A micro servo's bottom case covers its electrics, backs its angle sensor and grips its lead. Measured from the underside (z 0) and the middle of the length, it meets a 23.0 x 11.5 mm case at z 6.8, whose spigots reach 1.0 mm down inside a 21.1 x 9.6 mm outline and whose 3.2 mm wide tongue at the -x end reaches down to z 3.35, inner face at x -10.4. Inside are a motor 10.0 mm across at x 5.85, with flats 8.0 mm apart that face along the length, down to z 2.1; a board 9.2 mm wide from x -7 to 10.2, cut away to a radius of 2.1 mm about the two screws at the +x end, underside z 1.3, with terminals down to z 0.9; and a sensor 8.4 mm wide at x -6, underside z 10.0, pushed down with about 20 N when the output gear is pressed on. Four 1 x 16 mm screws (heads 1.7 x 0.55) rise at (±10.45, ±4.7) into holes that end at z 19.2; three 1.0 mm wires leave under the tongue and must hold 20 N; 300,000 a year, in damp air.

I mould it in PA6, because the wall beside the motor is only about 0.6 mm and nylon fills that in our tools.

The 0.7 mm floor stays 0.2 mm clear of the terminals. Three ledges stand 0.15 mm under the board, so motor and board can drop no further. Two 1.5 mm posts rise to 0.05 mm under the sensor and take the push from above.

A dam against the posts, on their side toward the tongue, leaves a 0.8 mm gap to the tongue. The 1.0 mm wires are squeezed there by a fifth and loop over the dam's rounded top, which should hold about 25 N; this is to be tested. The lead enters through a 3.3 mm notch.

The underside slopes up at 27° toward the lead. Screw seats therefore lie at z 2.95 at that end and z 0.65 at the other. All heads stay inside the outline, and one screw length serves all four corners without bottoming.

CAD program (CadQuery, mm):

```python
"""Bottom case."""

import math
import cadquery as cq

LENGTH, WIDTH, CORNER_R = 23.0, 11.5, 0.7
LOWER_SEAM = 6.8
UPPER_SEAM = 14.5
SEAM_BREAK = 0.08
DRAFT = 0.5
WALL = 0.9
FLOOR = 0.7
FIT = 0.05
INSIDE_R = 0.25
DECK_UNDERSIDE = UPPER_SEAM - WALL
OUTPUT_X = -6.0
MOTOR_X = 5.85
RIB_THICK = 0.9
RIB_PLAY = 0.08
SLOPE_X, SLOPE_ANGLE, FOOT_EDGE_R = -6.6, 27, 0.2
LEAD_END_SEAT, MOTOR_END_SEAT, SEAT_R = 2.95, 0.65, 1.0
NOTCH_WIDE = 3.3
NOTCH_LAND_X = -10.8
NOTCH_BED = 2.45
TONGUE_EDGE_R = 0.4
GRIP_GAP, DAM_TOP = 0.8, 6.5  # the gap between tongue and dam squeezes the lead by a fifth
LEDGE_XS, LEDGE_GAP = (-4.0, 2.2, 9.3), 0.15
POST_X, POST_PITCH, POST_D = -8.0, 5.2, 1.5
SCREW_X, SCREW_Y = 10.45, 4.7
SCREW_HOLE_D = 1.1
SCREW_BOSS_R = 1.2
MOTOR_D = 10.0
MOTOR_LONG = 11.5
POT_WIDE = 8.4
POT_THICK = 3.6
BOARD_THICK = 0.8
BOARD_TOP = DECK_UNDERSIDE - MOTOR_LONG
BOARD_Z = BOARD_TOP - BOARD_THICK
TONGUE_X = OUTPUT_X - POT_WIDE / 2 - RIB_PLAY - 2 * FIT  # the tongue's inner face
OVERRUN = 2.0  # how far a rib or block is drawn on into the wall
UP = (True, True, False)
CORNERS = [(sx * SCREW_X, sy * SCREW_Y) for sx in (-1, 1) for sy in (-1, 1)]


def drafted(outline, start, end):
    """A prism of the outline from height start to height end, which narrows on its way by the draft angle."""
    return cq.Workplane("XY", origin=(0, 0, start)).placeSketch(outline).extrude(end - start, taper=DRAFT)


def corner_blocks(radius, corners):
    """A block in each corner of the case, rounded about its screw."""
    side = 2 * (OVERRUN + radius)
    centres = [(x + math.copysign(OVERRUN, x), y + math.copysign(OVERRUN, y)) for x, y in corners]
    return cq.Sketch().push(centres).rect(side, side).reset().vertices().fillet(radius)


def room_outline(height):
    """The inside of the case at a height: walls, screw bosses, and the relief of the side walls beside the motor."""
    inset = math.tan(math.radians(DRAFT)) * (LOWER_SEAM - height)
    lean = math.tan(math.radians(DRAFT)) * (LOWER_SEAM - FLOOR)
    wall_x, wall_y = LENGTH / 2 - WALL, WIDTH / 2 - WALL
    round_r = INSIDE_R + FIT
    relief_r = MOTOR_D / 2 + RIB_PLAY + lean

    # Centres of the roundings: boss to end wall, boss to side wall, relief to side wall
    reach = SCREW_BOSS_R + round_r
    end_x = wall_x - round_r
    end_y = SCREW_Y - math.sqrt(reach**2 - (SCREW_X - end_x) ** 2)
    side_y = wall_y - round_r
    side_x = SCREW_X - math.sqrt(reach**2 - (SCREW_Y - side_y) ** 2)
    relief_y = wall_y + round_r
    relief_x = math.sqrt((relief_r + round_r) ** 2 - relief_y**2)
    end_turn = math.atan2(SCREW_Y - end_y, SCREW_X - end_x)
    side_turn = math.atan2(SCREW_Y - side_y, SCREW_X - side_x)
    relief_turn = math.atan2(relief_y, relief_x)

    # Arcs as centre x, centre y, radius, first angle, last angle
    corner = [
        (end_x, end_y, round_r - inset, 0, end_turn),
        (SCREW_X, SCREW_Y, SCREW_BOSS_R + inset, math.pi + end_turn, math.pi + side_turn),
        (side_x, side_y, round_r - inset, side_turn, math.pi / 2),
    ]
    relief = [
        (MOTOR_X + relief_x, relief_y, round_r + inset, 1.5 * math.pi, math.pi + relief_turn),
        (MOTOR_X, 0, relief_r - inset, relief_turn, math.pi - relief_turn),
        (MOTOR_X - relief_x, relief_y, round_r + inset, -relief_turn, -math.pi / 2),
    ]
    arcs = corner + relief + [(-x, y, r, math.pi - b, math.pi - a) for x, y, r, a, b in reversed(corner)]
    arcs += [(x, -y, r, -b, -a) for x, y, r, a, b in reversed(arcs)]

    last = (wall_x - inset, end_y)
    outline = cq.Workplane("XY", origin=(0, 0, height)).moveTo(*last)
    for x, y, r, a, b in arcs:
        start, middle, end = [(x + r * math.cos(t), y + r * math.sin(t)) for t in (a, (a + b) / 2, b)]
        if math.dist(last, start) > 1e-6:
            outline = outline.lineTo(*start)
        outline = outline.threePointArc(middle, end)
        last = end
    return outline.close().val()


def below_slope(lift):
    """All that lies under the sloping underside, raised by lift."""
    return (
        cq.Workplane("XY")
        .box(LENGTH, 2 * WIDTH, LOWER_SEAM, centered=UP)
        .translate((0, 0, lift - LOWER_SEAM))
        .rotate((0, 0, 0), (0, 1, 0), SLOPE_ANGLE)
        .translate((SLOPE_X, 0, 0))
    )


def bottom_skin():
    """The outside of the bottom case: slope, screw seats, and the mouth of the lead's notch."""
    rim = cq.Sketch().rect(LENGTH, WIDTH).vertices().fillet(CORNER_R)
    skin = drafted(rim, LOWER_SEAM, 0).faces(">Z").edges().chamfer(SEAM_BREAK)
    skin = (
        skin.cut(below_slope(0))
        .faces()
        .filter(lambda face: face.normalAt().z < -0.5)
        .edges()
        .filter(lambda edge: abs(edge.Center().x - SLOPE_X) > 0.1)
        .fillet(FOOT_EDGE_R)
    )
    for corners, seat in ((CORNERS[:2], LEAD_END_SEAT), (CORNERS[2:], MOTOR_END_SEAT)):
        skin = skin.cut(drafted(corner_blocks(SEAT_R, corners), 0, seat))
    mouth = (
        cq.Workplane("XY")
        .box(LENGTH, NOTCH_WIDE - 4 * FIT, NOTCH_BED, centered=(False, True, False))
        .translate((NOTCH_LAND_X - LENGTH, 0, 0))
    )
    return skin.cut(mouth)


room = cq.Workplane(obj=cq.Solid.makeLoft([room_outline(FLOOR), room_outline(LOWER_SEAM)], True))
# Rounding between the floor and the outer walls, which runs out in round cores inside the walls of the screw seats
cores = cq.Workplane("XY").pushPoints(CORNERS).circle(SEAT_R + WALL - 0.2).extrude(FLOOR + 2 * INSIDE_R)
room = (
    room.cut(cores)
    .faces("<Z")
    .edges()
    .filter(lambda edge: abs(edge.Center().x) > SCREW_X or abs(edge.Center().y) > SCREW_Y)
    .fillet(INSIDE_R)
)
room = room.cut(below_slope(FLOOR))
# Walls round the screw seats
for corners, seat in ((CORNERS[:2], LEAD_END_SEAT), (CORNERS[2:], MOTOR_END_SEAT)):
    room = room.cut(drafted(corner_blocks(SEAT_R + WALL, corners), 0, seat + WALL))
# Ledges under the board, which keep the motor in its seat
ledges = (
    cq.Workplane("XY")
    .pushPoints([(x, 0) for x in LEDGE_XS])
    .box(RIB_THICK, WIDTH, BOARD_Z - LEDGE_GAP, centered=UP)
)
room = room.cut(ledges)

# Posts: they stand under the angle sensor, and take the push when the output gear is pressed on
feet = cq.Sketch().push([(POST_X, -POST_PITCH / 2), (POST_X, POST_PITCH / 2)]).circle(POST_D / 2)
posts = drafted(feet, 0, DECK_UNDERSIDE - POT_THICK - FIT)
# Dam against their side toward the tongue: the lead climbs between it and the tongue, and loops over it, which should hold about 25 N
dam = cq.Sketch().push([(TONGUE_X + GRIP_GAP + WALL / 2, 0)]).rect(WALL + 2 * FIT, POST_PITCH)
wall = drafted(dam, 0, DAM_TOP).faces(">Z").edges("|Y").fillet(TONGUE_EDGE_R)
posts = posts.union(wall).cut(below_slope(FLOOR / 2))

# Notch for the lead
notch = cq.Sketch().push([(-LENGTH / 2, 0)]).rect(LENGTH + 2 * SLOPE_X, NOTCH_WIDE)
screw_holes = cq.Workplane("XY").pushPoints(CORNERS).circle(SCREW_HOLE_D / 2).extrude(LOWER_SEAM)

case = (
    bottom_skin()
    .cut(room)
    .cut(drafted(notch, LOWER_SEAM, NOTCH_BED))
    .union(posts)
    .cut(screw_holes)
)

result = case
```
